This stop keeps a 2 kg ball screw nut from sliding off its 36.4 mm transport tube, and a fitter pulls it off sideways by hand. It sits in a square-walled notch, 2.3 wide with its floor at a radius of 16.7, that runs 115° each way round from the side it is pulled toward. The nut's end is a flat ring between radii of 22 and 27, which pushes the stop along the tube. It may reach 44 mm from the tube's axis, must survive oil and carton handling, and is needed at 6,000 a year.

One bent wire can be spring, stop and handle at once. I use 2.2 mm spring steel, blackened, bent in a single plane so that it lies in the notch. The notch is 1.5 deep, so the wire's middle is 0.4 below the tube's surface and an axial push meets the notch's wall.

The jaws follow the notch floor to 115° on each side. Their mouth is about 28.9 wide, so they must spread by 4.5 to pass the 33.4 floor, and don't fall off.

The jaws reach a radius of only 18.9 and would slip inside the nut's ring. The loop and the two flared legs reach past 30, and they are what stops the nut. The flare also guides the clip on. The loop is 15.8 inside, for a fingertip. Bends of 4.9 inside radius are gentle for this wire. The grip has still to be drop-tested.

The part in OpenSCAD (millimetres):

```openscad
// Clip.

$fn = 96;

SLEEVE_D = 36.4;
NOTCH_DEPTH = 1.5;
WIRE_D = 2.2;
LOOP_R = 9;
LOOP_AT = 25;
BEND_R = 6;
JAW_END = 115;
FLARE = 46;
LEG_L = 13;
JAW_R = SLEEVE_D / 2 - NOTCH_DEPTH + WIRE_D / 2;
JAW_START = asin((LOOP_R + BEND_R) / (JAW_R + BEND_R));
NECK_L = LOOP_AT - (JAW_R + BEND_R) * cos(JAW_START);

function polar(r, a) = [r * cos(a), r * sin(a)];

// Path stations are [x, y, heading]; an arc leaves out its first one.
function arc(centre, r, from, to) =
    let (n = ceil(abs(to - from) / 360 * $fn))
    [for (i = [1:n])
        let (a = from + (to - from) * i / n, p = centre + polar(r, a))
        [p.x, p.y, a + 90 * sign(to - from)]];

// Leg, flare, jaw and neck on each side of the loop.
function clip_path() =
    let (
        loop = arc([LOOP_AT, 0], LOOP_R, 0, 90),
        neck = [[LOOP_AT - NECK_L, LOOP_R, 180]],
        knee = arc([LOOP_AT - NECK_L, LOOP_R + BEND_R], BEND_R, -90, JAW_START - 180),
        jaw = arc([0, 0], JAW_R, JAW_START, JAW_END),
        flare = arc(polar(JAW_R + BEND_R, JAW_END), BEND_R,
                    JAW_END + 180, JAW_END + 180 - FLARE),
        bend = flare[len(flare) - 1],
        tip = [bend.x, bend.y] + polar(LEG_L, bend[2]),
        leg = [[tip.x, tip.y, bend[2]]],
        side = concat(loop, neck, knee, jaw, flare, leg)
    )
    concat(
        [for (i = [len(side) - 1:-1:0]) [side[i].x, -side[i].y, 180 - side[i][2]]],
        [[LOOP_AT + LOOP_R, 0, 90]],
        side
    );

// Round wire swept along a flat path.
module wire(path, d) {
    n = $fn;
    last = len(path) - 1;
    points = [
        for (s = path, j = [0:n - 1])
            let (a = 360 * j / n, u = d / 2 * cos(a))
            [s.x + u * sin(s[2]), s.y - u * cos(s[2]), d / 2 * sin(a)]
    ];
    sides = [
        for (i = [0:last - 1], j = [0:n - 1])
            let (k = (j + 1) % n)
            [i * n + j, i * n + k, (i + 1) * n + k, (i + 1) * n + j]
    ];
    ends = [
        [for (j = [n - 1:-1:0]) j],
        [for (j = [0:n - 1]) last * n + j]
    ];
    polyhedron(points = points, faces = concat(sides, ends), convexity = 6);
}

wire(clip_path(), WIRE_D);
```
